The column of a desktop mill needs a rear half that stiffens it, holds the top bearing block of its upright screw and houses the electrics; 40 are needed a year. Measured from the foot of the joint face on its centre line, the column's flat back is 118 mm wide and 256 high, the 56 mm square bearing block sits at heights 206 to 226 and reaches 9 mm behind the joint, and a 56 mm square motor bracket stands on it, with coupling screws to be reached at 243 to 268. The block brings 1.1 kN up or down; a 34 x 66 mm circuit board on a removable rear plate must pass inside, cables rise through the beam below at 11 mm right and 11 behind, a flat accessory arm bears on the right, from 45 mm outward, at heights 216 to 258, 15 mm behind the joint, and moving leads and an earth wire are fixed near the left rear edge.

The housing has to be a stiff half of a box and still open at the back, so I mill it from 6061-T6 with thick walls. It is 51 mm deep. The cavity steps from 86 to 56 mm width and leaves 16 mm at the sides and 8 mm at the back, where a 36 x 172 mm hatch lets the board in.

A 5 mm web closes the cavity under the bearing block's slot. The block is held by two M5 from behind and a 6 mm dowel; if the dowel carries the whole 1.1 kN, it sees 1,100 / 28 = 39 MPa. Six M5 and two dowels join the housing to the column, and two M8 threads hold its foot.

Above the block the opening is 74 mm wide and leaves 30 mm behind the motor bracket, so a key reaches the coupling. The rear corners are cut to facets; the left one takes the cable clip and the earth screw. A 13 mm hole in the floor lets the cables in.

The model, in CadQuery:

```python
"""Rear housing. The joint face lies at y = 35, with its foot at z = 0; +y points to the rear."""

import math
import cadquery as cq

UP = (0, 0, 1)
DOWN = (0, 0, -1)
FRONT = (0, -1, 0)
BACK = (0, 1, 0)
PAST = 20  # how far an open cut runs past the piece
PRESS, SLIP = -0.02, 0.02  # reamers under and over size, for m6 pins
PITCH = {3: 0.5, 4: 0.7, 8: 1.25}
CLEARANCE = {5: 5.5}
COUNTERBORE = {5: 9.5}


def both(v):
    return (-v, v)


def slab(x, y, z, radius=0, about="Z"):
    """A box between limits, with its edges along one axis rounded."""
    box = (
        cq.Workplane()
        .box(x[1] - x[0], y[1] - y[0], z[1] - z[0], centered=False)
        .translate((x[0], y[0], z[0]))
    )
    return box.edges("|" + about).fillet(radius) if radius else box


def drill(kind, size, way, at, depth, sink=0, through=False, fit=0):
    """A pattern of like holes, as a body to cut away.

    kind: tap, clear (for a screw), ream or drill; at: their mouths; way: into the metal;
    sink: counterbore depth; fit: what the reamer is over size.
    """
    steps = [(CLEARANCE[size] if kind == "clear" else size + fit, depth)]
    if sink:
        steps.append((COUNTERBORE[size], sink))
    if kind == "tap" and not through:
        steps.append((round(size - PITCH[size] + 0.01, 1), depth + 3 * PITCH[size]))
    if kind == "ream" and not through:
        steps.append((size - 0.2, depth + 1))
    bores = cq.Workplane()
    for mouth in at:
        for diameter, length in steps:
            bores = bores.add(cq.Solid.makeCylinder(diameter / 2, length, cq.Vector(*mouth), cq.Vector(*way)))
    return bores.combine()


FULL_BUNDLE = 6  # bore of the cable clip, a little under what it grips
CLIP_REACH = FULL_BUNDLE / 2 + 8
Y_SCREW_Y = 16
BLOCK_SIDE = 56
BLOCK_L = 20
BLOCK_SCREW_X, M5_GRIP = 14, 17
CHANNEL_R = 7
POCKET_R = 10
RISER_D = 13
HOUSING_BOLTS = [(x, 47) for x in both(42)]
RISER = (11, 46)  # cable hole into the rear housing
COLUMN_HALF = 59
COLUMN_H = 256
COLUMN_BACK = 35
Y_BLOCK_Z, Y_BLOCK_SEAT = 206, Y_SCREW_Y + BLOCK_SIDE / 2
BLOCK_SLOT_Z = Y_BLOCK_Z - CHANNEL_R
CROWN_HALF, CROWN_Z, CROWN_BACK, CROWN_R = 37, 225, 74, 20  # the opening round the motor bracket
SEAM_NOTCH_Z = (184, 194)
NOTCH_DEPTH = 5
FACET_Y, HOUSING_BACK, HOUSING_BACK_HALF = 61, 86, 29
FACET_ANGLE = math.atan2(HOUSING_BACK - FACET_Y, COLUMN_HALF - HOUSING_BACK_HALF)
CAVITY_Z = (12, 194)
CAVITY_STEPS = [(43, 58, 28), (28, 78, CAVITY_Z[0])]  # half width, back and lower end of each step
HATCH_HALF, HATCH_Z = 18, (14, 186)
ARM_X, ARM_Y, ARM_Z = (45, 128), (50, 56), (216, 258)  # the accessory arm
ARM_NOTCH_R = 5
ARM_SCREWS = [(52, 228), (52, 248)]
SEAM_BOLTS = [(x, z) for x in both(51) for z in (40, 122, 204)]
SEAM_PINS = [(-51, 160), (51, 64)]
FACET_ALONG, CLIP_Z, EARTH_Z = 22, 188, 20  # cable clip and earth screw on the left facet
FACET_X = -COLUMN_HALF + FACET_ALONG * math.cos(FACET_ANGLE)
FACET_TAP_Y = FACET_Y + FACET_ALONG * math.sin(FACET_ANGLE)
PANEL_Z = sum(HATCH_Z) / 2
PANEL_SCREWS = [(x, y) for x in both(22) for y in both(80)]

HOUSING_SEAM_SCREWS = drill("clear", 5, FRONT, [(x, HOUSING_BACK, z) for x, z in SEAM_BOLTS],
                            HOUSING_BACK - COLUMN_BACK, sink=HOUSING_BACK - COLUMN_BACK - M5_GRIP)
HOUSING_SEAM_DOWELS = drill("ream", 6, BACK, [(x, COLUMN_BACK, z) for x, z in SEAM_PINS], 9, fit=SLIP)
HOUSING_BLOCK_SCREWS = drill("clear", 5, FRONT, [(x, HOUSING_BACK, Y_BLOCK_Z + BLOCK_L / 2) for x in both(BLOCK_SCREW_X)],
                             HOUSING_BACK - Y_BLOCK_SEAT, sink=HOUSING_BACK - Y_BLOCK_SEAT - M5_GRIP)
HOUSING_BLOCK_DOWEL = drill("ream", 6, BACK, [(0, Y_BLOCK_SEAT, Y_BLOCK_Z + BLOCK_L / 2)], 8, fit=PRESS)
HOUSING_FOOT_TAPS = drill("tap", 8, UP, [(x, y, 0) for x, y in HOUSING_BOLTS], 19)
HOUSING_RISER = drill("drill", RISER_D, UP, [(*RISER, 0)], CAVITY_Z[0], through=True)
HOUSING_ARM_TAPS = drill("tap", 4, FRONT, [(x, ARM_Y[0], z) for x, z in ARM_SCREWS], 10)
HOUSING_TOP_TAP = drill("tap", 3, DOWN, [(-44, 55, COLUMN_H)], 6)
HOUSING_FACET_TAPS = drill("tap", 4, (math.sin(FACET_ANGLE), -math.cos(FACET_ANGLE), 0),
                           [(FACET_X, FACET_TAP_Y, z) for z in (CLIP_Z - CLIP_REACH, EARTH_Z)], 10)
HOUSING_PANEL_TAPS = drill("tap", 3, FRONT, [(x, HOUSING_BACK, PANEL_Z + z) for x, z in PANEL_SCREWS],
                           HOUSING_BACK - CAVITY_STEPS[1][1], through=True)

housing = (
    cq.Workplane("XY")
    .polyline([
        (-COLUMN_HALF, COLUMN_BACK),
        (COLUMN_HALF, COLUMN_BACK),
        (COLUMN_HALF, FACET_Y),
        (HOUSING_BACK_HALF, HOUSING_BACK),
        (-HOUSING_BACK_HALF, HOUSING_BACK),
        (-COLUMN_HALF, FACET_Y),
    ])
    .close()
    .extrude(COLUMN_H)
)
for half, back, low in CAVITY_STEPS:
    housing = housing.cut(slab(both(half), (COLUMN_BACK, back), (low, CAVITY_Z[1]), POCKET_R, "Y"))
housing = (
    housing
    .cut(slab(both(HATCH_HALF), (COLUMN_BACK, HOUSING_BACK), HATCH_Z, CHANNEL_R, "Y"))
    .cut(slab(both(BLOCK_SIDE / 2 + 0.5), (COLUMN_BACK, Y_BLOCK_SEAT), (BLOCK_SLOT_Z, COLUMN_H), CHANNEL_R, "Y"))
    .cut(slab(both(CROWN_HALF), (0, CROWN_BACK), (CROWN_Z, COLUMN_H), CROWN_R))
    .cut(slab((ARM_X[0] - ARM_NOTCH_R, ARM_X[1]), (ARM_Y[0], HOUSING_BACK), (ARM_Z[0], COLUMN_H + PAST), ARM_NOTCH_R, "Y"))
    .cut(slab((-COLUMN_HALF, 0), (COLUMN_BACK, COLUMN_BACK + NOTCH_DEPTH), SEAM_NOTCH_Z))
)
for holes in (HOUSING_SEAM_SCREWS, HOUSING_SEAM_DOWELS, HOUSING_BLOCK_SCREWS, HOUSING_BLOCK_DOWEL, HOUSING_FOOT_TAPS, HOUSING_RISER,
              HOUSING_ARM_TAPS, HOUSING_TOP_TAP, HOUSING_FACET_TAPS, HOUSING_PANEL_TAPS):
    housing = housing.cut(holes)

result = housing
```
